Design the arm by which a gloved hand winds an ice screw. Take heights from the arm's seat, upward away from the ice, and radii from the screw's axis.

The seat is a steel collar, 19.6 mm round with four flats 17.9 mm across in a square. It leaves 3.1 mm between a stop below and a retaining ring above. With the screw home, the ice lies 10.6 mm below the seat. A tape sling hangs beneath, as close as 3.4 mm to the seat from a radius of about 15 mm outward.

At the outer end stands a riveted axle: 4.2 mm tenon, 8.5 mm flange 1 mm thick, and a rivet head sunk flush, 5.6 mm at 90°. It carries a knob 25 mm long.

Torque is 3 N m, for 45 N or less at the knob. The knob's foot stays 40 mm off the ice. All of it turns within 100 mm radius and stays below 95 mm height. The hand may push the knob round with 150 N. Wet, −30 °C, 10,000 a year, light.

At 45 N the hand needs a radius of 67 mm. The axle sits at 82.6 mm; the tip leans the knob inward by 14°, which leaves 79 mm at its middle, or 38 N.

One strip of 3 mm aluminium 6061-T6 does the job, pierced, bent and parted in a progressive die, then anodised. The arm rises at 34° and eases to 14° at the tip. That puts the knob's foot 49 mm off the ice. Inside bend radii are 15 mm, five thicknesses, to avoid cracking.

The hole has the collar's four flats with 0.15 mm of play. The arm tapers toward a 12 mm round tip, since the bending moment falls that way. Worst is the twist beside the hub: 150 N × 51 mm on a section 20.7 × 3 mm gives 133 MPa of shear, against about 150 MPa at yield. Pressed toward the ice instead, the hub gives first, beside the collar's hole. The stop holds it up 9.4 mm in front of the axis and the retaining ring holds it down as far behind, so 100 N on the knob puts 100 N × 70 mm × 13.4 / 18.8 = 5 N m on the section 4 mm in front of the axis. The 12 × 3 mm left there then reaches the yield of 275 MPa. The arm's first hole follows at 135 N, with 41 mm of lever on 13.4 × 3 mm. So a hand that leans in must do so over the screw's axis, not on the knob.

A slot and two holes take about 1 g off the arm. The slot runs through the outer bend, and its end may yield locally at 150 N, so that needs a test.

The model, in FreeCAD:

```python
"""Crank."""

import math

import FreeCAD as App
import Part
from FreeCAD import Vector

HEAD_D = 19.6
FLATS_AF = 17.9
CRANK_T, HUB_D, TIP_R = 3, 30.5, 6
CRANK_PLAY = 0.15  # of the punched hole on the drive collar and its flats
HUB_L, ARM_L, TIP_L = 22, 59, 12
ARM_ANGLE, TIP_ANGLE, BEND_R = 34, 14, 15
ARM_W, HUB_BLEND = 23, 15
ARM_HOLES = [(19.5, 4.5), (26.5, 4)]  # place along the arm, diameter
SLOT_W, SLOT_FROM, SLOT_TO = 3.5, 33, 4  # centres of its ends, along the arm and along the tip
FLAT_TO_ARM = 50
TENON_D = 4.2
RIVET_D = 5.6
ARM = App.Placement(Vector(HUB_L, 0, CRANK_T / 2), App.Rotation(Vector(0, 1, 0), -ARM_ANGLE))
TIP = ARM * App.Placement(Vector(ARM_L, 0, 0), App.Rotation(Vector(0, 1, 0), ARM_ANGLE - TIP_ANGLE))
AXLE = TIP * App.Placement(Vector(TIP_L, 0, 0), App.Rotation())


def normal(angle):
    """The upward normal of a stretch of the crank that rises at this angle."""
    return Vector(-math.sin(math.radians(angle)), 0, math.cos(math.radians(angle)))


def crank_line(offset):
    """The edges of a line at this height over the middle of the crank's thickness, seen from the side."""
    points = [Vector(-HUB_D, 0, CRANK_T / 2 + offset)]
    for corner, before, after in [(ARM.Base, 0, ARM_ANGLE), (TIP.Base, ARM_ANGLE, TIP_ANGLE)]:
        r = math.copysign(BEND_R + CRANK_T / 2, after - before)  # negative where the crank bends down
        middle = (before + after) / 2
        centre = corner + normal(middle) * (r / math.cos(math.radians(after - middle)))
        points += [centre + normal(angle) * (offset - r) for angle in (before, middle, after)]
    points.append(AXLE.multVec(Vector(2 * TIP_R, 0, offset)))
    curves = [
        Part.LineSegment(points[0], points[1]),
        Part.Arc(*points[1:4]),
        Part.LineSegment(points[3], points[4]),
        Part.Arc(*points[4:7]),
        Part.LineSegment(points[6], points[7]),
    ]
    return [curve.toShape() for curve in curves], points[0], points[-1]


def bent_strip():
    top, top_start, top_end = crank_line(CRANK_T / 2)
    bottom, bottom_start, bottom_end = crank_line(-CRANK_T / 2)
    ends = [Part.makeLine(bottom_start, top_start), Part.makeLine(bottom_end, top_end)]
    side = Part.Face(Part.Wire(Part.sortEdges(top + bottom + ends)[0]))
    return side.translated(Vector(0, -HUB_D, 0)).extrude(Vector(0, 2 * HUB_D, 0))


def crank_plan():
    """The crank's outline, seen along the tube: a round hub, and an arm that tapers to the axle."""
    x = AXLE.Base.x
    outline = Part.makePolygon([
        Vector(0, -ARM_W / 2, 0),
        Vector(x, -TIP_R, 0),
        Vector(x + TIP_R + 1, -TIP_R, 0),
        Vector(x + TIP_R + 1, TIP_R, 0),
        Vector(x, TIP_R, 0),
        Vector(0, ARM_W / 2, 0),
        Vector(0, -ARM_W / 2, 0),
    ])
    arm = Part.Face(outline).extrude(Vector(0, 0, ARM_L))
    plan = Part.makeCylinder(HUB_D / 2, ARM_L).fuse(arm).removeSplitter()
    upright = [edge for edge in plan.Edges if edge.BoundBox.ZLength > ARM_L / 2]
    upright.sort(key=lambda edge: edge.CenterOfMass.x)
    return plan.makeFillet(HUB_BLEND, upright[:2])  # the two corners between hub and arm


def drive_hole():
    af = FLATS_AF + CRANK_PLAY
    flats = Part.makeBox(af, af, CRANK_T, Vector(-af / 2, -af / 2, 0))
    flats = flats.rotated(Vector(0, 0, 0), Vector(0, 0, 1), -FLAT_TO_ARM)
    return Part.makeCylinder((HEAD_D + CRANK_PLAY) / 2, CRANK_T).common(flats)


def slot(start, end):
    """A slot cutter along x, between the centres of its ends."""
    r, z = SLOT_W / 2, -CRANK_T
    curves = [
        Part.LineSegment(Vector(start, -r, z), Vector(end, -r, z)),
        Part.Arc(Vector(end, -r, z), Vector(end + r, 0, z), Vector(end, r, z)),
        Part.LineSegment(Vector(end, r, z), Vector(start, r, z)),
        Part.Arc(Vector(start, r, z), Vector(start - r, 0, z), Vector(start, -r, z)),
    ]
    outline = Part.Wire([curve.toShape() for curve in curves])
    return Part.Face(outline).extrude(Vector(0, 0, 2 * CRANK_T))


crank = bent_strip().common(crank_plan())
underside = AXLE.multVec(Vector(0, 0, -CRANK_T / 2))
crank = crank.cut(Part.makeCylinder(TENON_D / 2, 2 * CRANK_T, underside, normal(TIP_ANGLE)))
crank = crank.cut(Part.makeCone(RIVET_D / 2, 0, RIVET_D / 2, underside, normal(TIP_ANGLE)))
crank = crank.cut(drive_hole())

# round tip
tip_arc = Part.Arc(Vector(0, TIP_R, -CRANK_T), Vector(TIP_R, 0, -CRANK_T), Vector(0, -TIP_R, -CRANK_T))
tip_sides = Part.makePolygon([
    Vector(0, -TIP_R, -CRANK_T),
    Vector(0, -HUB_D / 2, -CRANK_T),
    Vector(HUB_D, -HUB_D / 2, -CRANK_T),
    Vector(HUB_D, HUB_D / 2, -CRANK_T),
    Vector(0, HUB_D / 2, -CRANK_T),
    Vector(0, TIP_R, -CRANK_T),
])
tip_waste = Part.Face(Part.Wire([tip_arc.toShape()] + tip_sides.Edges)).extrude(Vector(0, 0, 2 * CRANK_T))
tip_waste.Placement = AXLE
crank = crank.cut(tip_waste)

# the slot runs through the outer bend
tip_slot = slot(-SLOT_TO, SLOT_TO)
tip_slot.Placement = TIP
arm_slot = slot(SLOT_FROM, ARM_L)
arm_slot.Placement = ARM
crank = crank.cut(tip_slot).cut(arm_slot)

for place, d in ARM_HOLES:
    bottom = ARM.multVec(Vector(place, 0, -CRANK_T))
    crank = crank.cut(Part.makeCylinder(d / 2, 2 * CRANK_T, bottom, normal(ARM_ANGLE)))

result = crank.removeSplitter()
Part.show(result)
```
